- Job: the top layer of a quadcopter's side wing. It carries two motors and shares their load equally with a second layer 12 mm below.
- Datum: craft centre, x outboard, y aft. Motor axes at (90, -87) and (90, 87).
- Motor foot: 20 mm across, M2 threads in pairs 12 mm apart (on the -45° line) and 16 mm apart (+45°). A 4 mm clip turns below the foot. Some spare motors have a 19 mm pair on the -45° line.
- Spacers, 4 mm, M2 screws: three round each motor at radius 13.5 mm, one of them pointing straight away from the other motor; also at (87.7, -21.9), (69.9, -25.0), (92.5, 24.9) and (74.6, 26.8).
- Root block: x 22.5 to 27.5, y -32 to -6, M2 threads at (25, -28) and (25, -10). The body's face is at x = 22.5.
- Load: 3.7 N up at each motor; frequent crashes outdoors.
- 6,000 a year, as a cheap spare.

This is a flat part that gets broken, so it is routed from 1.5 mm phenolic laminate. Carbon would be stiffer but dearer to replace.

Two arms 22 mm wide run from 31.5 mm round pads to a common swept root. Three windows and a row of diamond cut-outs on each arm take out mass. The most stressed place is the root at x = 50, where the window and two 2 mm holes leave about 12 mm. With half the thrust of two motors, 3.7 N × 40 mm = 148 N·mm over 12 × 1.5² / 6 = 4.5 mm³ gives 33 MPa. The laminate breaks near 100 MPa.

Each pad has a 6.5 mm centre hole, so the motor's clip turns free, and holes for the 12, 16 and 19 mm pairs. The spacer holes leave only 1.15 mm to the pad's edge and as little as 0.9 mm to the arm's, so a hard crash may tear one out. The root stops 0.1 mm short of the body, so the block sets the position and not the plate's edge.

The model, in CadQuery:

```python
"""Upper wing."""

import math
import cadquery as cq

SIDES = (1, -1)
FRONT, REAR = -1, 1
PLATE = 1.5
SCREW_HOLE = 2.2
MOTOR_X, MOTOR_Y = 90, 87
ARM_W = 22
PAD_D = 31.5
PAD_HOLE = 6.5
ARM_ANGLE = {FRONT: 10, REAR: 6}
ROOT_SWEEP = 29
POST_CIRCLE = 27
POST_OFFSET = 9
POST_STATION = {FRONT: 64.5, REAR: 61.5}
DIAMOND, DIAMOND_STATIONS = (13.5, 11), (21.5, 38, 54.5)
WING_WINDOWS = [[(76, -21), (83.5, -16), (84.5, 2), (72, -4)], [(69, 2), (69, 10), (86.5, 19.5), (85.5, 11)],
                [(42.5, -15), (42.5, -5), (56, 2.5), (56, -7.5)]]
ROOT_HOLES, SPARE_HOLE = [(50, 3.5), (50, -16)], 2
MOUNT_SHORT, MOUNT_LONG, MOUNT_WIDE, MOUNT_HOLE = 12, 16, 19, 2.7  # 1806 pattern, M2 at 12 and 16; a spare pair at 19
BAY = 21  # half the width between the side plates
SIDE_X = BAY + PLATE
WING_PLAY = 0.1
BLOCK, BLOCK_Y = (5, 26), -19
BLOCK_X = SIDE_X + BLOCK[0] / 2
BLOCK_WING_PITCH = 18


def polar(r, angle):
    return cq.Vector(r * math.cos(math.radians(angle)), r * math.sin(math.radians(angle)))


def on_arm(end, station, offset=0):
    """A point of the +x wing: so far from a motor along its arm, and so far outboard of the arm's middle."""
    a = ARM_ANGLE[end]
    return cq.Vector(MOTOR_X, end * MOTOR_Y) + polar(station, -end * (90 + a)) + polar(offset, -end * a)


def arm_turn(end):
    return end * (90 - ARM_ANGLE[end])


def crossing(p, p_angle, q, q_angle):
    d, e = polar(1, p_angle), polar(1, q_angle)
    return p + d * ((q - p).cross(e).z / d.cross(e).z)


def rounded(corners, radius=0):
    """A polygonal plate whose corners (x, y) or (x, y, radius) are rounded."""
    shape = cq.Workplane("XY").polyline([tuple(c)[:2] for c in corners]).close().extrude(PLATE)
    for c in corners:
        if r := (c[2] if len(c) > 2 else radius):
            shape = shape.edges(cq.selectors.NearestToPointSelector((c[0], c[1], PLATE / 2))).fillet(r)
    return shape


def discs(points, diameter):
    return cq.Workplane("XY").pushPoints(points).circle(diameter / 2).extrude(PLATE)


WING_POSTS = [*[cq.Vector(MOTOR_X, end * MOTOR_Y) + polar(POST_CIRCLE / 2, end * 90 + 120 * k) for end in SIDES for k in range(3)],
              *[on_arm(end, POST_STATION[end], s * POST_OFFSET) for end in SIDES for s in SIDES]]
ROOT_SCREWS = [cq.Vector(BLOCK_X, BLOCK_Y + s * BLOCK_WING_PITCH / 2) for s in SIDES]
MOUNT_HOLES = [polar(s * span / 2, angle) for span, angle in ((MOUNT_SHORT, -45), (MOUNT_LONG, 45)) for s in SIDES]


def wing_outline():
    """What both layers of a wing share: two arms with round pads, the swept root, three windows and the screw holes."""
    half, outer = ARM_W / 2, SIDE_X + BLOCK[0]
    root = {end: BLOCK_Y + end * BLOCK[1] / 2 for end in SIDES}
    crotch = {end: crossing(cq.Vector(outer, root[end]), ROOT_SWEEP, on_arm(end, 0, -half), arm_turn(end)) for end in SIDES}
    waist = crossing(on_arm(FRONT, 0, half), arm_turn(FRONT), on_arm(REAR, 0, half), arm_turn(REAR))
    at = lambda p, r=0: (p.x, p.y, r)
    wing = rounded([(SIDE_X + WING_PLAY, root[FRONT]), (outer, root[FRONT]), at(crotch[FRONT], 4), at(on_arm(FRONT, 0, -half)),
                    at(on_arm(FRONT, 0, half)), at(waist, 100), at(on_arm(REAR, 0, half)), at(on_arm(REAR, 0, -half)),
                    at(crotch[REAR], 6), (outer, root[REAR], 2), (SIDE_X + WING_PLAY, root[REAR])])
    wing = wing.union(discs([on_arm(end, 0) for end in SIDES], PAD_D))
    wing = (
        wing.edges("|Z")
        .filter(lambda e: MOTOR_Y - PAD_D / 2 < abs(e.Center().y) < MOTOR_Y - 5)
        .fillet(4)
    )
    for window in WING_WINDOWS:
        wing = wing.cut(rounded(window, 1.2))
    return wing.cut(discs(WING_POSTS + ROOT_SCREWS, SCREW_HOLE)).cut(discs(ROOT_HOLES, SPARE_HOLE))


a, b = DIAMOND[0] / 2, DIAMOND[1] / 2
diamond = rounded([(a, 0), (0, b), (-a, 0), (0, -b)], 1.2)
wing = wing_outline()
for end in SIDES:
    motor = on_arm(end, 0)
    for s in DIAMOND_STATIONS:
        wing = wing.cut(diamond.rotate((0, 0, 0), (0, 0, 1), arm_turn(end)).translate(on_arm(end, s)))
    wide_holes = [polar(s * MOUNT_WIDE / 2, -45) for s in SIDES]
    wing = (
        wing.cut(discs([motor], PAD_HOLE))
        .cut(discs([motor + p for p in MOUNT_HOLES[:2]], SCREW_HOLE))
        .cut(discs([motor + p for p in MOUNT_HOLES[2:] + wide_holes], MOUNT_HOLE))
    )

result = wing
```
